- Passes a motor's torque from a toothed belt to a hollow drive tube in a robot's forearm.
- Datum: rear edge of the belt track; distances run forward.
- Belt: HTD 8M, 20 mm wide, from a 32-tooth pulley 172 mm away, ratio 1:1. That pulley guides the belt's rear edge.
- Carried by two bearings, 50 x 72 x 12 mm, at 41 to 53 and 81 to 93 mm.
- A fixed retaining plate, bore 66 mm, lies at 38 to 41 mm.
- Inside: a bearing 35 x 55 x 10 mm at 25 to 35 mm; its 35 mm shaft runs on through the hub.
- Tube: 47.02 mm socket from 93 mm, free for 30 mm, pressed on cold.
- Peak torque 28 N m, belt pull about 1.1 kN.
- 300 a year.

Pulley, bearing journal and tube seat have to run on one axis, so they are one turned piece of 42CrMo4 with ground seats. The 32 belt grooves are milled into it.

The track is 21 mm wide with a flange at its front only, since the other pulley guides the rear edge. Under the grooves 9 mm of steel remain round the inner bearing's 55.02 mm seat.

Between flange and journal the hub steps down from 70 to 63 and 56 mm. The last two steps pass inside the retaining plate, and the 56 mm one backs the first bearing. The belt pulls 36.5 mm behind that bearing, which therefore carries about 2.1 kN.

The 50.01 mm journal ends in a 47.06 mm stub, 30 mm long, for the press fit. A 42 mm bore clears the inner shaft by 3.5 mm all round. The stub's wall is then 2.5 mm, and 28 N m causes only about 4 MPa in it.

CAD program (CadQuery, mm):

```python
"""A4 drive hub. Z is its axis and points forward; the rear edge of the belt track lies at z = -174."""

from math import pi
import cadquery as cq

TIGHT = 0.02
JOURNAL = 0.01  # oversize of a k5 journal

HUB_BEARING = (50, 72, 12)
PULLEY_BEARING = (35, 55, 10)
TUBE_BEARING = (35, 47, 7)
BULKHEAD_X, HUB_SPREAD, PULLEY_BEARING_X = -133, 40, -149
BELT_PITCH = 8
PITCH_LINE = 0.7
GROOVE_W = 5.4
GROOVE_DEEP = 3.5
GROOVE_TIP = 0.8
PULLEY_W = 21
PULLEY_FLANGE = 3
REAR_TEETH = 32
A4_BELT_X = -174
STUB = 30
A4_TUBE_START = BULKHEAD_X + HUB_SPREAD + HUB_BEARING[2]
A4_TUBE_TIGHT = 0.04


def stepped(start, outside, inside, edge=0.5, noses=(0, 0)):
    """Half section of a turned piece from steps (diameter, end), with its outer corners chamfered; noses are longer lead-ins at its start and at the end of its last step."""
    def side(steps):
        begins = [start] + [end for _, end in steps]
        return [(d / 2, z) for (d, end), begin in zip(steps, begins) for z in (begin, end)]

    outer = side(outside)
    points, profile = outer + side(inside)[::-1], []
    longer = {outer[0]: noses[0], outer[-1]: noses[1]}
    for before, here, after in zip(points[-1:] + points, points, points[1:] + points[:1]):
        corner = cq.Vector(*here)
        back, on = cq.Vector(*before) - corner, cq.Vector(*after) - corner
        if on.cross(back).z > 0 and min(back.Length, on.Length) > 1.5 * edge:
            size = longer.get(here) or edge
            profile += [(corner + way.normalized() * size).toTuple()[:2] for way in (back, on)]
        else:
            profile.append(here)
    return profile


def pulley_d(teeth):
    return round(teeth * BELT_PITCH / pi - 2 * PITCH_LINE, 1)


def belt_grooves(teeth, start, width=PULLEY_W):
    rim = pulley_d(teeth) / 2
    toothed = (
        cq.Sketch()
        .circle(rim)
        .parray(rim - GROOVE_DEEP + GROOVE_W / 2, 0, 360, teeth)
        .circle(GROOVE_W / 2, mode="s")
        .reset()
        .vertices()
        .fillet(GROOVE_TIP)
    )
    track = cq.Workplane("XY", origin=(0, 0, start))
    return track.circle(rim + 1).extrude(width).cut(track.placeSketch(toothed).extrude(width))


REAR_PULLEY_D = pulley_d(REAR_TEETH)

A4_HUB = stepped(
    A4_BELT_X,
    [
        (REAR_PULLEY_D, A4_BELT_X + PULLEY_W),
        (REAR_PULLEY_D + 7, A4_BELT_X + PULLEY_W + PULLEY_FLANGE),
        (70, BULKHEAD_X - 5),
        (63, BULKHEAD_X - 2),
        (56, BULKHEAD_X),
        (HUB_BEARING[0] + JOURNAL, A4_TUBE_START),
        (TUBE_BEARING[1] + TIGHT + A4_TUBE_TIGHT, A4_TUBE_START + STUB),
    ],
    [
        (PULLEY_BEARING[1] + TIGHT, PULLEY_BEARING_X + PULLEY_BEARING[2]),
        (50, PULLEY_BEARING_X + PULLEY_BEARING[2] + 1.5),
        (42, A4_TUBE_START + STUB),
    ],
    noses=(0, 1),
)

hub = (
    cq.Workplane("XZ")
    .polyline(A4_HUB)
    .close()
    .revolve(360, (0, 0, 0), (0, 1, 0))
    .cut(belt_grooves(REAR_TEETH, A4_BELT_X))
)

result = hub
```
